Under the edge of a robot table runs a glowing band that shows the station is live. One piece covers the front half, a second the rear half.

- Datum: the table's middle, at the deck's underside; x along the long side, the front at -y.
- The deck is aluminium, 1730 x 1160 mm, corner radius 300. The band's outside lies 3 mm in from its edge.
- The two halves meet at y = 0 with 1 mm between them.
- M4 threads in the deck at (±200, -571), (±565, -571), (±771, -486) and (±856, -40). The button-head screws come from below, each with a nylon washer 9 mm across and 0.8 mm thick.
- LED bars 14 mm high hang from the deck, starting 18 mm in from its edge. They must be hidden, and their light spread.
- The cabinet's wall begins 19 mm below the deck and must not be touched.
- 10 to 35 °C, fitted at about 20 °C. 80 a year.

To spread the light and hide the LED bars, I use opal acrylic, 18 mm high and 12 mm thick. It covers the 14 mm bars, stays 3 mm in front of them and ends 1 mm above the wall.

The strip is about 2.6 m long. It is cut by laser, bent hot over a form and drilled there, so the holes match the deck after bending. Bent cold, its skin would keep a strain of 6 / 291 = 2 %, and acrylic crazes under such lasting stress.

Acrylic grows more than the aluminium deck, by about 0.047 mm per metre and degree. From the front's middle to the last screw is 1.0 m, so 15 °C moves it 0.7 mm. The eight holes are 6.5 mm for M4 screws, which leaves 1.25 mm each way. Even 0.7 mm off centre they lie wholly under the 9 mm washers. They still keep 2.75 mm of material on both sides.

CAD program (FreeCAD, mm):

```python
"""Light band. z = 0 is its lower face; the deck's underside lies at z = 18."""

import math
import FreeCAD as App
import Part
from FreeCAD import Vector

TABLE_W = 1730
TABLE_D = 1160
TABLE_R = 300
BAND_H = 18
BAND_T = 12
SKIN_IN = 3
SKIN_JOINT = 0.5
BAND_HOLE = 6.5
BAND_SCREW_X = 200
BAND_SCREW_Y = 40


def drill(shape, places, d, depth):
    """Holes that go up from each place."""
    return shape.cut([Part.makeCylinder(d / 2, depth, place) for place in places])


both = lambda *spots: [(s * x, y) for x, y in spots for s in (-1, 1)]


def half(inset, high):
    """The front half of the table's outline, moved in, as a solid block."""
    x, y, r = TABLE_W / 2 - TABLE_R, TABLE_R - TABLE_D / 2, TABLE_R - inset
    corner = r * math.sin(math.radians(45))
    a, b = Vector(-x - r, -SKIN_JOINT, 0), Vector(-x - r, y, 0)
    c, d = Vector(-x, y - r, 0), Vector(x, y - r, 0)
    e, f = Vector(x + r, y, 0), Vector(x + r, -SKIN_JOINT, 0)
    profile = Part.Wire([
        Part.LineSegment(a, b).toShape(),
        Part.Arc(b, Vector(-x - corner, y - corner, 0), c).toShape(),
        Part.LineSegment(c, d).toShape(),
        Part.Arc(d, Vector(x + corner, y - corner, 0), e).toShape(),
        Part.LineSegment(e, f).toShape(),
        Part.LineSegment(f, a).toShape(),
    ])
    return Part.Face(profile).extrude(Vector(0, 0, high))


def wrap(thick, high):
    """The front half of the cabinet's outline as a bent strip, about the table's middle."""
    return half(SKIN_IN, high).cut(half(SKIN_IN + thick, high))


def band_screws(z):
    """Along the front, in each corner and near each end."""
    x, y, r = TABLE_W / 2 - TABLE_R, TABLE_R - TABLE_D / 2, TABLE_R - SKIN_IN - BAND_T / 2
    corner = r * math.sin(math.radians(45))
    return [Vector(*spot, z) for spot in both((BAND_SCREW_X, y - r), (x, y - r), (x + corner, y - corner), (x + r, -BAND_SCREW_Y))]


band = wrap(BAND_T, BAND_H)
band = drill(band, band_screws(0), BAND_HOLE, BAND_H)

result = band
Part.show(result)
```
